This cover keeps spray in over a robot's roller brush, 102 mm in diameter and 1,100 mm long. From the brush axis, x runs outward, z up, y along.

- It hangs on a beam 30 mm high, whose face stands 63.5 mm inboard along a line rising 16 degrees, square to it. M5 screws: mid-height at y ±100, ±300, ±500; 7.5 mm above and below at y −275 and 242. An M4 screw head sits at mid-height at y 425.
- A spray pipe hangs inside at x 34, z 62, in blocks 14 mm high. M4 screws: 11 mm inboard of it at y 0, ±354; 10 and 54 mm inboard at y 175, 199.
- An 8 mm water tube leaves over the beam at y 187, 42 mm above mid-beam.
- A rubber strip's M4 screws: x 76, z 7, at the six beam positions.
- Separate end caps are welded in.
- 400 a year.

A long cover of constant section at 400 a year suits bent sheet: 1.5 mm aluminium 5052-H32, laser-cut, with three bends of 1.5 mm inside radius. The four faces follow the beam, pass over the brush, slope down and end in an outer wall. The top clears the bristles by 16 mm, so the 14 mm pipe blocks pass over them with about 2 mm to spare.

The sheet is too thin for threads, so the beam and strip holes are sized for pressed-in nuts: 6.4 mm for M5 and 5.4 mm for M4. The pipe's screws pass through 4.5 mm holes. A 9 mm hole clears the screw head.

The water tube's 10 mm hole comes within 2 mm of the first bend and would stretch there, so it is drilled after bending. The outer wall also has a row of spare 4.5 mm holes. The top is closed but for its screw holes: six slots of 28 × 120 mm would save about 80 g, but they would open about a fifth of the top right over the brush, so spray would get out and fingers could reach the turning bristles.

CAD program (OpenSCAD, mm):

```openscad
// Hood.

$fn = 96;
eps = 0.1;

CLEAR_M4 = 4.5;  // ISO 273 medium
CLINCH_HOLE_M4 = 5.4;
CLINCH_HOLE_M5 = 6.4;

function polar(length, angle) = length * [cos(angle), sin(angle)];

TRACK_Y = 305;
PLATE_T = 6;
FRAME_GAP = 74;
INNER_Y = TRACK_Y - FRAME_GAP / 2;
BRUSH_L = 1100;
ARM_TILT = 16;
BEAM_U = 71;
BEAM_W = 15;
BEAM_H = 30;
BEAM_PORT = 7.5;
BEAM_IN = BEAM_U - BEAM_W / 2;
HOOD_SCREW_YS = [for (k = [0:5]) -500 + 200 * k];
TONGUE_T = 5;
TONGUE_SCREW = 19;
LUG_Y = INNER_Y - PLATE_T;
TONGUE_YS = [-(LUG_Y - 1 - TONGUE_T), LUG_Y - 1];  // the +y faces of two brackets on the beam; their feet run toward -y and share the cover's M5 screws there
FOOT_SCREWS = [for (y = TONGUE_YS, k = [-1, 1]) [k * BEAM_PORT, y - TONGUE_SCREW]];
END_PLATE_Y = 422;
END_PLATE_T = 6;
COVER_SCREW_Y = END_PLATE_Y + END_PLATE_T / 2;
COVER_SCREW_D = 9;
HOOD_T = 1.5;
HOOD_FACES = [[65.5, 90 - ARM_TILT], [92, 3], [42, -50], [40, -82]];  // length, angle

// Corners of the outer face, in x and z
function hood_corner(k) =
    k == 0 ? polar(BEAM_IN, 180 - ARM_TILT) + polar(-BEAM_H / 2, 90 - ARM_TILT)
           : hood_corner(k - 1) + polar(HOOD_FACES[k - 1][0], HOOD_FACES[k - 1][1]);
HOOD_LINE = [for (k = [0:len(HOOD_FACES)]) hood_corner(k)];

STRIP_S = 32;
SPARE_HOLE_S = 9;
HANGER_S = 70;
HANGER_YS = [-354, 0, 354];
MANIFOLD_Y = 187;
MANIFOLD_SCREWS = [for (s = [27, 71], k = [-1, 1]) [s, k * 12]];
STUB_TUBE_D = 8;
STUB_TUBE_S = HOOD_FACES[0][0] - 8.7;

BEND_IN = HOOD_T;             // radius inside each bend
BEND_OUT = BEND_IN + HOOD_T;
BEND_STEPS = 24;

// One side of the bent sheet, from end to end, with bends of radius r
function sheet_side(r) =
    let (last = len(HOOD_FACES), depth = BEND_OUT - r)
    [
        HOOD_LINE[0] + polar(depth, HOOD_FACES[0][1] - 90),
        for (k = [1:last - 1])
            let (
                a = HOOD_FACES[k - 1][1],
                b = HOOD_FACES[k][1],
                centre = HOOD_LINE[k] + polar(BEND_OUT / cos((a - b) / 2), (a + b) / 2 - 90)
            )
            for (i = [0:BEND_STEPS])
                centre + polar(r, a + (b - a) * i / BEND_STEPS + 90),
        HOOD_LINE[last] + polar(depth, HOOD_FACES[last - 1][1] - 90)
    ];

module section() {
    inner = sheet_side(BEND_IN);
    polygon(concat(
        sheet_side(BEND_OUT),
        [for (i = [len(inner) - 1:-1:0]) inner[i]]
    ));
}

// Places children on face k: x runs along the face from its first corner, z points out
module on_face(k) {
    translate([HOOD_LINE[k][0], 0, HOOD_LINE[k][1]])
        rotate([0, -HOOD_FACES[k][1], 0])
            children();
}

module hole(s, y, d) {
    translate([s, y, -HOOD_T - eps])
        cylinder(d = d, h = HOOD_T + 2 * eps);
}

difference() {
    rotate([90, 0, 0])
        linear_extrude(height = BRUSH_L, center = true)
            section();

    // Top
    on_face(1) {
        for (y = HANGER_YS)
            hole(HANGER_S, y, CLEAR_M4);
        for (p = MANIFOLD_SCREWS)
            hole(p[0], MANIFOLD_Y + p[1], CLEAR_M4);
    }

    // Wall
    on_face(3)
        for (y = HOOD_SCREW_YS) {
            hole(STRIP_S, y, CLINCH_HOLE_M4);
            hole(SPARE_HOLE_S, y, CLEAR_M4);
        }

    // Beam side
    on_face(0) {
        for (y = HOOD_SCREW_YS)
            hole(BEAM_H / 2, y, CLINCH_HOLE_M5);
        for (p = FOOT_SCREWS)
            hole(BEAM_H / 2 + p[0], p[1], CLINCH_HOLE_M5);
        hole(BEAM_H / 2, COVER_SCREW_Y, COVER_SCREW_D);
        hole(STUB_TUBE_S, MANIFOLD_Y, STUB_TUBE_D + 2);
    }
}
```
